- Housing behind a spinning clamp, for the air cylinder and springs that move its jaws.
- Datum: the clamp body's back face, its middle and the jaws' height. The spindle axis is 32 mm in front.
- Body: 140 mm tall, from 69.5 mm below the jaws. Four M6 screws come through it at ±27 mm, 37.5 mm above and 46.5 mm below. A round-ended boss 74 × 28 mm stands out 16 mm.
- Cylinder: 64 mm square, 55.5 mm long, M8 on a 50 mm square. It pulls 990 N.
- In front of it a yoke 106 mm wide moves 25 mm. At the end of that stroke its front is 94 mm from the cylinder's base. Two springs on 12 mm pins press on it at ±43 mm.
- A hose comes in on top 65 mm back, and an M12 × 1 switch 30 mm back, 12 mm to one side.
- Everything stays within 167 mm of the spindle axis.
- Slurry splash. 240 a year.

The sweep and the moving parts leave little choice of size. Cylinder and yoke need 94 mm inside, and the yoke is 106 mm wide. A box 120 mm deep with 10 mm walls has 100 mm inside. At 110 mm wide its rear corners lie √(152² + 55²) = 162 mm from the spindle axis, which leaves room for thin side covers.

Milling that from solid would turn most of the block into chips. I saw a 110 mm slice off 120 × 140 mm aluminium box section: four walls are done, and both open sides give access to cylinder and yoke. Aluminium also keeps weight off the tilting head.

If the jaws jam, the cylinder pulls on the rear wall: 990 × 130 / 8 = 16 N m, or 11 MPa across the pin holes. The 10 mm wall also gives full M6 threads, holds the pressed spring pins square and takes M4 cover screws in its edges. A 74.4 × 28.4 mm window fits round the boss.

CAD program (CadQuery, mm):

```python
"""Cylinder box. x = 0 is the spindle axis, so the clamp body's back face lies at x = -32; the jaws' height is z = -225.5."""

import math
import cadquery as cq

PRESS = 0.03  # interference of the spring pins in their bores
PITCH = {3: 0.5, 4: 0.7, 5: 0.8, 6: 1, 8: 1.25, 10: 1.5, 12: 1.75, 16: 2, 20: 2.5}
CLEAR = {3: 3.4, 4: 4.5, 5: 5.5, 6: 6.6, 8: 9, 10: 11, 12: 13.5, 16: 17.5}
CLAMP_STROKE = 25
CLAMP_BACK = -32
CLAMP_TOP = -155
CLAMP_LOW = -295
CLAMP_SCREW_Y = 27
CLAMP_SCREW_Z = (-188, -272)
JAW_Y = 23
JAW_Z = -225.5
JAW_BOSS_W = 28
YOKE_SINK = 7.5
GUIDE_Y = 43
GUIDE_D = 12
BOX_L, BOX_W, BOX_WALL, BOX_CORNER, BOX_SCREW_IN, BOX_HOSE_HOLE = 120, 110, 10, 4, 10, 10
BOX_WINDOW = (2 * JAW_Y + JAW_BOSS_W + 0.4, JAW_BOSS_W + 0.4)
CYLINDER_L = 55.5
CYLINDER_PITCH = 50
CYLINDER_PORT_Z = 45
CYLINDER_ROD_OUT = 8
BOX_BACK = CLAMP_BACK - BOX_L
CYLINDER_X = BOX_BACK + BOX_WALL
ROD_END = CYLINDER_L + CYLINDER_ROD_OUT + CLAMP_STROKE
SPRING_L = ROD_END - YOKE_SINK
YOKE_X, HOSE_X = CYLINDER_X + SPRING_L, CYLINDER_X + CYLINDER_PORT_Z
JAW_SWITCH_X, JAW_SWITCH_Y = YOKE_X - 1, 12  # it sees the yoke only in the last 14 of its stroke toward the clamp body


def tap(d, depth):
    """A blind thread, drilled three pitches deeper, that ends in the point of a 118 degree drill.

    Its mouth is at the origin and it runs along -y.
    """
    r = round(d - PITCH[d], 1) / 2
    drilled = depth + 3 * PITCH[d]
    point = r * math.tan(math.radians(31))
    return (
        cq.Workplane("XY")
        .polyline([(0, 0), (d / 2, 0), (d / 2, -depth), (r, -depth), (r, -drilled), (0, -drilled - point)])
        .close()
        .revolve(360, (0, 0, 0), (0, 1, 0))
    )


CLAMP_SPOTS = [(y, z) for y in (-CLAMP_SCREW_Y, CLAMP_SCREW_Y) for z in CLAMP_SCREW_Z]
BOX_SPOTS = [
    (x, BOX_W / 2, z)
    for x in (BOX_BACK + BOX_SCREW_IN, CLAMP_BACK - BOX_SCREW_IN)
    for z in (CLAMP_LOW + BOX_WALL / 2, CLAMP_TOP - BOX_WALL / 2)
]
BOX_MIDDLE = ((BOX_BACK + CLAMP_BACK) / 2, 0, (CLAMP_LOW + CLAMP_TOP) / 2)
BOX_H = CLAMP_TOP - CLAMP_LOW

inside = cq.Workplane("XY", origin=BOX_MIDDLE).box(BOX_L - 2 * BOX_WALL, BOX_W, BOX_H - 2 * BOX_WALL)
box = (
    cq.Workplane("XY", origin=BOX_MIDDLE)
    .box(BOX_L, BOX_W, BOX_H)
    .edges("|Y")
    .fillet(BOX_CORNER)
    .cut(inside)
)

# wall at the clamp body
front = cq.Workplane("YZ", origin=(CLAMP_BACK, 0, 0))
box = box.cut(front.center(0, JAW_Z).slot2D(*BOX_WINDOW).extrude(-BOX_WALL))  # for the body's boss
front = cq.Workplane("YZ", origin=(CLAMP_BACK, 0, 0))
box = box.cut(front.pushPoints(CLAMP_SPOTS).circle(6 / 2).extrude(-BOX_WALL))

# wall at the cylinders
cylinder_holes = (
    cq.Workplane("YZ", origin=(BOX_BACK, 0, JAW_Z))
    .rarray(CYLINDER_PITCH, CYLINDER_PITCH, 2, 2)
    .circle(CLEAR[8] / 2)
    .extrude(BOX_WALL)
)
guide_holes = (
    cq.Workplane("YZ", origin=(BOX_BACK, 0, JAW_Z))
    .pushPoints([(-GUIDE_Y, 0), (GUIDE_Y, 0)])
    .circle((GUIDE_D - PRESS) / 2)
    .extrude(BOX_WALL)
)
box = box.cut(cylinder_holes).cut(guide_holes)

# top wall
hose_hole = cq.Workplane("XY", origin=(HOSE_X, 0, CLAMP_TOP)).circle(BOX_HOSE_HOLE / 2).extrude(-BOX_WALL)
switch_hole = (
    cq.Workplane("XY", origin=(JAW_SWITCH_X, JAW_SWITCH_Y, CLAMP_TOP))
    .circle(12 / 2)  # M12 x 1
    .extrude(-BOX_WALL)
)
box = box.cut(hose_hole).cut(switch_hole)

# threads in both open sides
for place in BOX_SPOTS:
    thread = tap(4, 10).translate(place)
    box = box.cut(thread).cut(thread.mirror("XZ"))

result = box
```
